- Takes the air's pressure in a scooter's tubeless tyre and passes the pull to a steel hoop in each bead.
- Positions are radius from the wheel's axis and distance either side of the tyre's middle plane.
- Inside lies an airtight skin. Its outer face is at 121.3 mm radius at the crown, at ±26.3 mm at its widest (radius 102 mm), and at ±15.3 mm beside the beads.
- Hoops: bore 168.3 mm, section 2.1 mm high and 4 mm wide, middles at ±17.8 mm.
- The rim's flanges reach 88 mm radius.
- Outside is tread and sidewall rubber, out to 127.5 mm radius and ±30 mm, with grooves 2.5 mm deep.
- Pressure 3.8 bar. The air space is 51 mm wide.
- It flexes at every turn of the wheel.
- One per tyre, 200,000 tyres a year.

Treated as a tube 51 mm wide, the tyre pulls with 0.38 MPa × 25.5 mm = 9.7 N per mm. Nylon cord carries that and bends easily. Two thin plies with crossed cords, rubberised on both faces, make a layer 0.5 mm thick, stressed to about 19 MPa.

The layer follows the airtight skin from bead to bead. At each bead it passes under the hoop and turns up the sidewall again, so the hoop anchors it. The turned-up edge ends at about 97 mm radius, some 9 mm beyond the flange, so the edge is not pinched there. Rubber about 0.6 mm thick separates the two layers at the sidewall.

The ply is wound on a building drum, blown out to shape and turned up by bladders, then cured with the rest of the tyre. Its even thickness suits that process.

The part in CadQuery (millimetres):

```python
"""Cord ply. Rubberised nylon cord, which carries the air's pressure to the bead wires. Two thin plies with crossed cords are one layer"""

from math import atan2, cos, radians, sin, tan
import cadquery as cq

FLANGE_R = 88
FLANGE_Z = 25
TOE_Z = 14.5
TYRE_R, TYRE_W, CROWN_RADIUS, WIDEST_R = 127.5, 60, 31, 102  # inflated, the tyre stands 45 over its seat, where the size code gives 42
CROWN_T = 7
SHOULDER_T = 5.5
SHOULDER_UP = 50
SIDE_T = 4.5
BUTYL_T, CORD_T, TURN_UP_SINK = 0.8, 0.5, 2.15  # the airtight liner, the ply, and the ply's turned-up edge from the tyre's inner face
CORD_SINK = BUTYL_T + CORD_T / 2
BEAD_TOP, BEAD_LEAN = (FLANGE_R + 4.7, FLANGE_Z - 4.2), 48
WIRE_D, WIRE_TURNS, WIRE_R = 1, 3, 85.2  # the bead's hoop is one bronze-plated wire in two layers, so many turns wide
WIRE_W, WIRE_H = 2 * WIRE_D + 0.1, (WIRE_TURNS + 1) * WIRE_D
WIRE_Z = TOE_Z + BUTYL_T + CORD_T + WIRE_H / 2


def crown(up, sink=0):
    """(r, z) on the tread, so many degrees up from the middle plane."""
    return TYRE_R - CROWN_RADIUS + (CROWN_RADIUS - sink) * cos(radians(up)), (CROWN_RADIUS - sink) * sin(radians(up))


def layer(sink):
    """Four places on a line that runs so far outside the tyre's inner face: above the bead, widest, shoulder and crown."""
    foot = BEAD_TOP[0] - sink * cos(radians(BEAD_LEAN)), BEAD_TOP[1] + sink * sin(radians(BEAD_LEAN))
    return foot, (WIDEST_R, TYRE_W / 2 - SIDE_T + sink), crown(SHOULDER_UP, SHOULDER_T - sink), crown(0, CROWN_T - sink)


def at(r, z):
    """The place (r, z) in the section's plane."""
    return cq.Vector(r, 0, z)


def carcass_line(end):
    """The ply's middle, from the crown down the sidewall to the radius end on the bead's inner side."""
    foot, widest, shoulder, middle = [at(*place) for place in layer(CORD_SINK)]
    heel = at(FLANGE_R - 0.5, TOE_Z + CORD_SINK)
    lean = atan2(foot.z - heel.z, foot.x - heel.x)
    setback = 2.5 * tan(lean / 2)  # of the heel's rounding, radius 2.5
    above, inside = heel + at(cos(lean), sin(lean)) * setback, heel - at(setback, 0)
    return [
        cq.Edge.makeTangentArc(middle, at(0, 1), shoulder),
        cq.Edge.makeThreePointArc(shoulder, widest, foot),
        cq.Edge.makeLine(foot, above),
        cq.Edge.makeTangentArc(above, at(-cos(lean), -sin(lean)), inside),
        cq.Edge.makeLine(inside, at(end, heel.z)),
    ]


def cord_line():
    """The same, but round the bead wire and up the sidewall again."""
    under, half = WIRE_R - (WIRE_W + CORD_T) / 2, (WIRE_H + CORD_T) / 2
    foot, widest, shoulder = [at(*place) for place in layer(TURN_UP_SINK)[:3]]
    side = cq.Edge.makeThreePointArc(foot, widest, shoulder)
    corners = [at(under, TOE_Z + CORD_SINK), at(under, WIRE_Z + half), at(FLANGE_R + 0.8, WIRE_Z + half), foot]
    return [
        *carcass_line(under),
        *[cq.Edge.makeLine(a, b) for a, b in zip(corners, corners[1:])],
        cq.Edge.makeThreePointArc(foot, side.positionAt(0.25), side.positionAt(0.5)),
    ]


def beside(line, distance):
    """The line moved so far to its side, with sharp corners."""

    def normal(edge, place):
        tangent = edge.tangentAt(place)
        return at(-tangent.z, tangent.x)

    corners = [line[0].positionAt(0) + normal(line[0], 0) * distance]
    for edge, following in zip(line, line[1:]):
        n1, n2 = normal(edge, 1), normal(following, 0)
        corners.append(edge.positionAt(1) + (n1 + n2) * (distance / (1 + n1.dot(n2))))
    corners.append(line[-1].positionAt(1) + normal(line[-1], 1) * distance)

    edges = []
    for edge, a, b in zip(line, corners, corners[1:]):
        if edge.geomType() == "LINE":
            edges.append(cq.Edge.makeLine(a, b))
        else:
            edges.append(cq.Edge.makeThreePointArc(a, edge.positionAt(0.5) + normal(edge, 0.5) * distance, b))
    return edges, corners[0], corners[-1]


def cord_section():
    """The outline of the upper half of the ply."""
    line = cord_line()
    one, one_start, one_end = beside(line, CORD_T / 2)
    other, other_start, other_end = beside(line, -CORD_T / 2)
    return cq.Wire.assembleEdges(
        [
            *one,
            cq.Edge.makeLine(one_end, other_end),
            *reversed(other),
            cq.Edge.makeLine(other_start, one_start),
        ]
    )


# the ply's edge ends level with its widest place
top = layer(CORD_SINK + CORD_T / 2)[1][1]
upper_half = (
    cq.Workplane("XZ")
    .add(cord_section())
    .toPending()
    .revolve(360, (0, 0, 0), (0, 1, 0))
    .intersect(cq.Workplane("XY").circle(TYRE_R).extrude(top, both=True))
)
ply = upper_half.union(upper_half.mirror("XY"), clean=False)

result = ply
```
